We need the end piece of a drone's right wing. It closes the wing and carries the navigation light's lens on its front outer corner.

- Datum: the wing's reference axis; x aft, y outboard from the aircraft's centreline, z up.
- The wing's skins, 0.8 mm thick, end at y 1316. Inside them the section runs from x 24.5 to 207 and is 21 mm thick. The last rib's outer face is at y 1308.8.
- The lens meets the tip on an upright plane through (28, 1344) and (74, 1400). A lamp board of 24 x 8 mm lies against that plane, 6.5 mm above the chord, and its two leads come from inside the wing.
- Air load at 3 g: about 5 N.
- Showers and sun. 120 a year.

The load is only about 5 N, so low mass and a smooth outer surface matter most. The tip curves in every direction and is hollow, which suits PA12 printed from powder, then painted.

The outside continues the wing's skins without a step and sweeps up to a thin edge at y 1415. The wall is about 1.3 mm; the outermost 11 mm are solid. The inner end is open, so the powder comes out there.

A spigot 7 mm long fits inside both skins with a 0.1 mm glue line and stops just short of the last rib. It lines the two skins up with each other as they are bonded.

The front outer corner is cut off on the lens's plane and closed by a 1.5 mm wall, which the lamp board and lens are bonded to. A 9 x 5 mm opening in it passes the leads.

CAD program (CadQuery, mm):

```python
"""Right wing tip."""

import math
import cadquery as cq

BOND = 0.1  # glue line
PLY = 3
SKIN = 0.8
WING = {"span": (122, 1316), "lead": (0.8, 24.5), "trail": (245, 207), "thick": (36, 21), "above": 0.68}
WING_TIP = [(1316.2, 24.5, 207, 21, 0, 0), (1345, 25.5, 206, 20, 1, 1), (1370, 32, 204, 17, 3, 4), (1390, 47, 203, 13, 6, 10),
            (1404, 72, 202, 9, 11, 17), (1411, 120, 200, 5, 22, 17), (1415, 172, 199, 1.5, 37, 8)]
WING_RIBS = {"outer hinge": 1307.3}
LENS_CUT = ((28, 1344), (74, 1400), 6.5)  # ends of the lens's joint in plan, and the lamp's height


def between(values, ends, at):
    return values[0] + (values[1] - values[0]) * (at - ends[0]) / (ends[1] - ends[0])


def fair(values, at):
    """A smooth curve through the evenly spaced values that never overshoots them."""
    k = min(max(math.floor(at), 0), len(values) - 2)
    rate = lambda i: values[i + 1] - values[i]
    mean = lambda p, q: 2 * p * q / (p + q) if p * q > 0 else 0
    p, q = mean(rate(max(k - 1, 0)), rate(k)), mean(rate(k), rate(min(k + 1, len(values) - 2)))
    t = at - k
    return (1 - t) ** 2 * ((1 + 2 * t) * values[k] + t * p) + t * t * ((3 - 2 * t) * values[k + 1] + (t - 1) * q)


def faired(rows):
    """The rows, and one more between each two."""
    return [tuple(fair(column, k / 2) for column in zip(*rows)) for k in range(2 * len(rows) - 1)]


def eased(count):
    """Shares from 0 to 1, closer together at both ends."""
    return [k / count - 0.1 * math.sin(math.tau * k / count) for k in range(count + 1)]


def tip_rows(rows):
    return [tuple(fair(column, (len(rows) - 1) * share) for column in zip(*rows)) for share in eased(24)]


def panel_row(panel, y):
    return (y, *(between(panel[name], panel["span"], y) for name in ("lead", "trail", "thick")), 0, 0)


def foil_point(row, above, side, u, out):
    """A point of a four-digit aerofoil at the share u of its chord, on the upper (side 1) or lower face, moved outward by out."""
    y, lead, trail, thick, lift, rise = row
    high = thick * (above if side > 0 else 1 - above)

    def face(s):
        shape = 2.969 * s - 1.26 * s ** 2 - 3.516 * s ** 4 + 2.843 * s ** 6 - 1.036 * s ** 8
        return cq.Vector(lead + s * s * (trail - lead), y, lift + rise * s * s + side * (high * shape + BOND * s * s))

    s = math.sqrt(u)
    if out < -BOND:  # a room inside keeps a round nose
        return face(s) + cq.Vector(-1.8 * (1 - s) ** 4, 0, side * math.tanh(5 * s)) * out
    along = (face(s + 1e-5) - face(s - 1e-5)).normalized()
    return face(s) + cq.Vector(-along.z, 0, along.x) * (side * out)


def foil_edge(row, above, side, out, end=1):
    b = math.sqrt(end)
    points = [foil_point(row, above, side, (b * k / 16) ** 2, out) for k in range(17)]
    return cq.Edge.makeSpline(points, parameters=list(range(17)))


def foil_end(row, above, out, least):
    """The share of the chord at which the section has thinned to least."""
    depth = lambda u: (foil_point(row, above, 1, u, out) - foil_point(row, above, -1, u, out)).z
    return next(u for u in (1 - k / 400 for k in range(300)) if depth(u) >= least)


def foil(row, above, out, least=0):
    upper, lower = (foil_edge(row, above, side, out, end=foil_end(row, above, out, least)) for side in (1, -1))
    return cq.Wire.assembleEdges([upper, cq.Edge.makeLine(upper.endPoint(), lower.endPoint()), lower])


def foil_loft(rows, above, out, least=0, ruled=False):
    return cq.Workplane(obj=cq.Solid.makeLoft([foil(row, above, out, least) for row in rows], ruled))


def panel_body(panel, y0, y1, out, least=0):
    return foil_loft([panel_row(panel, y) for y in (y0, y1)], panel["above"], out, least, ruled=True)


def lens_frame():
    """On the joint between wing tip and lens, with z into the lens."""
    a, b = (cq.Vector(*end, LENS_CUT[2]) for end in LENS_CUT[:2])
    return cq.Plane((a + b) * 0.5, b - a, cq.Vector(0, 0, 1).cross(b - a))


def lens_side(offset=0):
    """All that lies beyond the lens's joint."""
    return cq.Workplane(lens_frame()).workplane(offset=offset).rect(400, 400).extrude(200)


def make_right_wing_tip():
    start = WING_TIP[0][0]
    rib_face = WING_RIBS["outer hinge"] + PLY / 2 + BOND
    root_side = cq.Workplane("XZ", origin=(0, start + 2, 0)).rect(600, 600).extrude(50)
    room = foil_loft(faired(WING_TIP)[:9], WING["above"], -0.5, 1.2, ruled=True).cut(lens_side(-1.5)).cut(root_side)
    leads = cq.Workplane(lens_frame()).workplane(offset=-3).sketch().rect(9, 5).vertices().fillet(2).finalize().extrude(4)
    return (
        foil_loft(tip_rows(WING_TIP), WING["above"], SKIN)
        .cut(lens_side())
        .union(panel_body(WING, rib_face, start + 0.5, -BOND, 1.2))  # spigot inside the skins
        .cut(room)
        .cut(panel_body(WING, rib_face - 1, start + 3, -1.4, 1.2))
        .cut(leads)  # the lamp's leads
    )


result = make_right_wing_tip()
```
